- Job: the visible face of the lamp panel on a robotic mower's charging dock. It covers the plain moulded surface and leaves three status lamps visible.
- Seat: a flat field, 30 × 64 mm with 3 mm corners, sunk 0.4 mm into the dock's ASA tower. It slopes at 32° to the horizontal. The face should end flush with its surroundings.
- Lamps: three upright light pipes, 3 mm in diameter, glued into the tower. Measured from the field's centre, their axes cross the finished face 11.9 mm up the slope, at -20, 0 and +20 mm across it. Their ends are cut square: the lower edge of each stands 0.1 mm above the field's floor, 9.9 mm up the slope, and the rest lies below the floor.
- Loads: none but wiping and the odd fingernail at the edge.
- Environment: outdoors all season, in rain and sun.
- Number: 20,000 a year.

The face has to be thin, flat and flush, and nothing loads it, so a sheet is enough. I take self-adhesive PET film, 0.4 mm thick, which fills the depth of the field exactly. A fingernail then finds no raised edge.

The outline is 29.5 × 63.5 mm, 0.25 mm inside the field all round, with 2.8 mm corners. That gap allows for placing it by hand.

A 32° slope cuts an upright 3 mm pipe in an ellipse, 3 / cos 32° = 3.5 mm long. Even so, 3.6 mm round windows about the pipes' axes are too tight. Their lower edges lie 11.9 - 1.8 = 10.1 mm up the slope, but the pipes' raised edges reach down to 9.9 mm. The film would ride up on them by 0.1 mm, and placing it 0.25 mm too high would widen the overlap. I therefore make the three windows 4.2 mm round and centre them 11.6 mm up the slope. Their lower edges lie at 11.6 - 2.1 = 9.5 mm, which clears the pipes even with the film 0.25 mm too high. They can stay open, because the pipes are glued in behind them.

Outline and holes are cut in one stroke on a steel-rule die, which suits a flat piece without tight tolerances. How the PET and its adhesive stand years of sun is to be tested.

The part in OpenSCAD (millimetres):

```openscad
// Dock film. The origin is the centre of its back; the face looks to +z, and -x points up the slope.

$fn = 96;
eps = 0.01;

FILM = 0.4;
PCB = 1.6;
PANEL_X = -418;
PANEL_SLOPE = 32;
PANEL_SIZE = [30, 64];
PANEL_LAMPS = [-20, 0, 20];
DOCK_BOARD_X = -425;

PIPE_X = DOCK_BOARD_X - PCB - 1.5;
PANEL_FILM = [PANEL_SIZE[0] - 0.5, PANEL_SIZE[1] - 0.5];
PANEL_FILM_RADIUS = 2.8;
PANEL_WINDOW = 4.2;
PANEL_WINDOWS = [for (y = PANEL_LAMPS) [(PIPE_X - PANEL_X) / cos(PANEL_SLOPE) + 0.3, y]];  // 0.3 down the slope from the pipes' axes, to clear their raised edges

module oblong(size, radius) {
    offset(r = radius)
        square([size[0] - 2 * radius, size[1] - 2 * radius], center = true);
}

difference() {
    linear_extrude(height = FILM)
        oblong(PANEL_FILM, PANEL_FILM_RADIUS);
    for (p = PANEL_WINDOWS)
        translate([p[0], p[1], -eps])
            cylinder(d = PANEL_WINDOW, h = FILM + 2 * eps);
}
```
